We need the screw that lowers the pressure plate in a thermal cycler's lid onto the samples. It slides; a nut turns round it.

Heights are from the raised plate's top face.
- Nut: brass, M12 x 1.75 left-hand, from 2.2 to 29.8 mm. The screw travels 12.2 mm down and stays below the nut's top.
- Plate: 2 mm steel, with a 9.6 mm hole that has flats 7.15 mm apart. Below it, 4 mm is free.
- Height indicator: a 3 x 28 mm steel pin on the screw's axis, its top at 46.8 mm.

Thread starts fall at any angle, so the screw must fit the plate in two positions, half a turn apart, to time a stop.

The plate pushes up with at most 200 N and must stay where it is left. Allow 700 N mm of twist, an estimate. The air is warm and damp. Make 1,500 a year.

Thrust, twist and timing all meet where the screw joins its plate. There I give it a 9.4 mm spigot with two milled flats 7 mm apart. It fits either way round, and half a turn shifts the stop by half a pitch, 0.875 mm. 

The spigot is smaller than the thread's 9.85 mm root, so a shoulder remains all round and takes the plate's upward push. It is 1.9 mm long, 0.1 mm less than the sheet. An M4 screw and washer in its end therefore clamp the plate firmly.

The 27.8 mm thread ends 2 mm below the nut's top, and 13.4 mm is still in the nut at full travel. The thread rises 1.75 / (π x 10.9) = 0.05, less than greased friction of about 0.1, so it holds itself.

A 3.05 mm hole, 9 mm deep, takes the indicator pin. The screw is turned from 303 stainless, which resists damp and runs well in brass.

The model, in build123d:

```python
"""Lead screw."""

import math
from build123d import *

def tan(a): return math.tan(math.radians(a))


LOW = Align.CENTER, Align.CENTER, Align.MIN
TRAY_TOP = 206.2
STUD_L = 12
STUD_Z = TRAY_TOP - 2
STEEL = 2
PRESSER = STUD_Z + STUD_L
LEAD_D = 12
LEAD_TOP = 244
SPIGOT_D = 9.4
SPIGOT_FLATS = 7
PIN_TOP = 263


def double_d(d, flats):
    with BuildSketch() as shape:
        Circle(d / 2)
        Rectangle(d + 1, flats, mode=Mode.INTERSECT)
    return shape.sketch


def drilled(d, depth):
    """A blind hole down from z = 0, with the drill's point."""
    with BuildPart() as hole:
        with BuildSketch(Plane.XZ):
            Polygon((0, 0), (d / 2, 0), (d / 2, -depth), (0, -depth - d / 2 / tan(59)), align=None)
        revolve(axis=Axis.Z)
    return hole.part


def tapped(d, pitch, depth, drill_depth):
    with BuildPart() as hole:
        add(drilled(d - pitch, drill_depth))
        Cylinder(d / 2, depth, align=(Align.CENTER, Align.CENTER, Align.MAX))
    return hole.part


PIN_D, PIN_L, SPIGOT_L, SPIGOT_TAP = 3, 28, STEEL - 0.1, (8.5, 10)
PIN_HOLE = PIN_D + 0.05, LEAD_TOP - (PIN_TOP - PIN_L)

length = LEAD_TOP - PRESSER
with BuildPart() as screw:
    Cylinder(LEAD_D / 2, length, align=LOW)
    chamfer(screw.edges().group_by(Axis.Z)[-1], 1.1)
    with BuildSketch():
        add(double_d(SPIGOT_D, SPIGOT_FLATS))
    extrude(amount=-SPIGOT_L)
    add([Pos(Z=length) * drilled(*PIN_HOLE), Pos(Z=-SPIGOT_L) * Rot(180, 0, 0) * tapped(4, 0.7, *SPIGOT_TAP)], mode=Mode.SUBTRACT)

result = screw.part
```
